This is the backbone of a 30 g rubber-powered toy aeroplane that children build and take apart many times; 50,000 are needed a year. Measured back from its nose end, it fills a socket 11 mm deep for a section 6.4 mm wide and 9.5 mm high; carries a 1 mm wing sheet of 59 mm chord that enters from the left at mid-height, with its front edge at 48 mm and 30 mm of rearward travel; takes the 4.5 mm leg of a 1 mm wire hook from below at 233 mm; and from 249 mm holds a stabiliser underneath, 2 degrees nose-down to the wing, with a 1 mm upright fin standing on it, dropped in from above. A rubber band crosses the top at 286 mm, and the motor pulls the hook forward with up to 12 N, 11 mm below the top.

Repeated friction fits call for a wood that dents less than balsa, so the stick is cedar, sawn from planed strip with the grain lengthwise. It is 290 mm long, which leaves almost 4 mm behind the band.

Each slot is one plunge of a 100 mm saw, 0.95 mm wide to grip 1 mm sheet. The wing slot is 89 mm long on the far side, chord plus travel, and leaves 4.3 mm of wood above and below. The fin slot is open to the rear and leaves two prongs, which the band can squeeze. Both mouths have a 0.4 mm chamfer as lead-in.

The underside rises at 2 degrees from 140 mm, behind the wing slot, and so sets the stabiliser's angle. The hook's hole is 1.1 mm wide and 4.8 mm deep, with room for glue. There the motor's pull gives about 3 MPa, little for cedar.

The part in FreeCAD (millimetres):

```python
"""Stick."""

from math import radians, sqrt, tan

import FreeCAD as App
import Part
from FreeCAD import Vector

SHEET = 1  # wing and tail, sanded to within 0.04; in cedar this is as strong as 1/16 inch balsa
GRIP = 0.05  # the sheets in their slots
STICK_L, STICK_W, STICK_H = 290, 6.4, 9.5
TAPER_X, TAPER = -140, 2  # the underside rises from here, by the stabiliser's angle against the wing
SAW_D, SLOT_W = 100, SHEET - GRIP  # each slot is one plunge of a thin saw, and ends in its arc
FIN_SLOT_L = 50
LEAD_IN = 0.4  # chamfer on the slots' mouths and the stick's nose
CHORD = 59
WING_X, WING_Z = -48 - CHORD / 2, -STICK_H / 2  # middle of the root, slid fully forward
TRIM = 30
HOOK_X, HOOK_DEPTH = -233, 4.5  # the leg, glued in the wood
HOOK_D = 1
HOOK_HOLE_D, HOOK_HOLE_DEPTH = HOOK_D + 0.1, HOOK_DEPTH + 0.3


def seat_z(x):
    """The stick's tapered underside."""
    return -STICK_H + (TAPER_X - x) * tan(radians(TAPER))


SLOT_X, SLOT_REACH = WING_X - TRIM / 2, (CHORD + TRIM) / 2
SAW_OFF = sqrt((SAW_D / 2) ** 2 - SLOT_REACH**2) - STICK_W
FIN_SLOT_X = FIN_SLOT_L - STICK_L
FIN_SAW_X = FIN_SLOT_X - sqrt((SAW_D / 2) ** 2 - SAW_OFF**2)
MOUTH = SLOT_W / 2 + LEAD_IN
HOOK_Z = seat_z(HOOK_X)


def polygon_face(points):
    return Part.Face(Part.makePolygon(points + points[:1]))


def slot_mouth(reach):
    """A 45 degree chamfer cutter along X, sunk from z = 0, its round ends centred at +-reach."""
    depth = 1.5 * LEAD_IN
    tip = MOUTH - depth
    middle = polygon_face([
        Vector(-reach, -MOUTH, 0),
        Vector(-reach, MOUTH, 0),
        Vector(-reach, tip, -depth),
        Vector(-reach, -tip, -depth),
    ]).extrude(Vector(2 * reach, 0, 0))
    end = polygon_face([
        Vector(reach, 0, 0),
        Vector(reach, -MOUTH, 0),
        Vector(reach, -tip, -depth),
        Vector(reach, 0, -depth),
    ]).revolve(Vector(reach, 0, 0), Vector(0, 0, 1), 180)
    other_end = end.rotated(Vector(0, 0, 0), Vector(0, 0, 1), 180)
    return middle.multiFuse([end, other_end]).removeSplitter()


side = [
    (0, -LEAD_IN),
    (-LEAD_IN, 0),
    (-STICK_L, 0),
    (-STICK_L, seat_z(-STICK_L)),
    (TAPER_X, -STICK_H),
    (-LEAD_IN, -STICK_H),
    (0, -STICK_H + LEAD_IN),
]
stick = polygon_face([Vector(x, -STICK_W / 2, z) for x, z in side]).extrude(Vector(0, STICK_W, 0))

# wing slot
wing_saw = Part.makeCylinder(
    SAW_D / 2, SLOT_W, Vector(SLOT_X, STICK_W / 2 + SAW_OFF, WING_Z - SLOT_W / 2)
)
wing_mouth = slot_mouth(SLOT_REACH)
wing_mouth.Placement = App.Placement(
    Vector(SLOT_X, STICK_W / 2, WING_Z), App.Rotation(Vector(1, 0, 0), -90)
)
stick = stick.cut(wing_saw).cut(wing_mouth)

# fin slot
fin_saw = Part.makeCylinder(
    SAW_D / 2, SLOT_W, Vector(FIN_SAW_X, -SLOT_W / 2, SAW_OFF), Vector(0, 1, 0)
)
fin_mouth = slot_mouth(FIN_SLOT_L - MOUTH).translated(Vector(-STICK_L, 0, 0))
stick = stick.cut(fin_saw).cut(fin_mouth)

# drilled from below the sloping underside
hook_hole = Part.makeCylinder(
    HOOK_HOLE_D / 2, HOOK_HOLE_DEPTH + HOOK_D, Vector(HOOK_X, 0, HOOK_Z - HOOK_D)
)
stick = stick.cut(hook_hole)

result = stick
Part.show(result)
```
